Down the middle of our spraying drone run two live busbars at 67 V, each 40 mm wide and 8 mm thick, lying flat one above the other. Their top faces are 23 and 45 mm below the sheet lid that covers the frame. Design the piece that encloses them between the two crossbeams and holds up the lid's middle strip.

The crossbeams' facing walls are 500 mm apart and 4 mm thick, and may be notched from the top. The bars pass through and are held by insulators at the ends. A 19 kg battery hangs from the lid on each side, so half of each, 19 kg together, rests on this piece; allow 1.66 times that in a pull-up. The batteries leave 58 mm between them. Volume is 500 a year, and spray gets everywhere.

A closed tube shields the bars all round and is also a beam, so I look for a stock box that fits. 50 × 60 mm with a 2 mm wall leaves 4 mm to each battery. Inside, the bars have 3 mm at each side, and the lower one clears the floor by 5 mm.

Strength hardly matters: 310 N at mid-span of 500 mm is 39 N m, and with 7,560 mm³ of section modulus that is 5 MPa. The busbars set the size, not the load.

It is sawn from 6061-T6 tube to 508 mm, so each end lies in the full 4 mm of a notched crossbeam wall. I drill no holes in it: the lid rests on top, and the insulators can plug into the open ends. Paint finishes it.

The model, in CadQuery:

```python
"""Keel. Carries the packs' inner edges and encloses the busbars.
It lies along y, centred on the origin; the lid's underside is at z = 30."""

import cadquery as cq

KEEL = (50, 60, 2)
KEEL_HALF = 254


def box_tube(width, height, wall, half):
    return (
        cq.Workplane("XZ")
        .rect(width, height)
        .rect(width - 2 * wall, height - 2 * wall)
        .extrude(half, both=True)
    )


result = box_tube(*KEEL, KEEL_HALF)
```
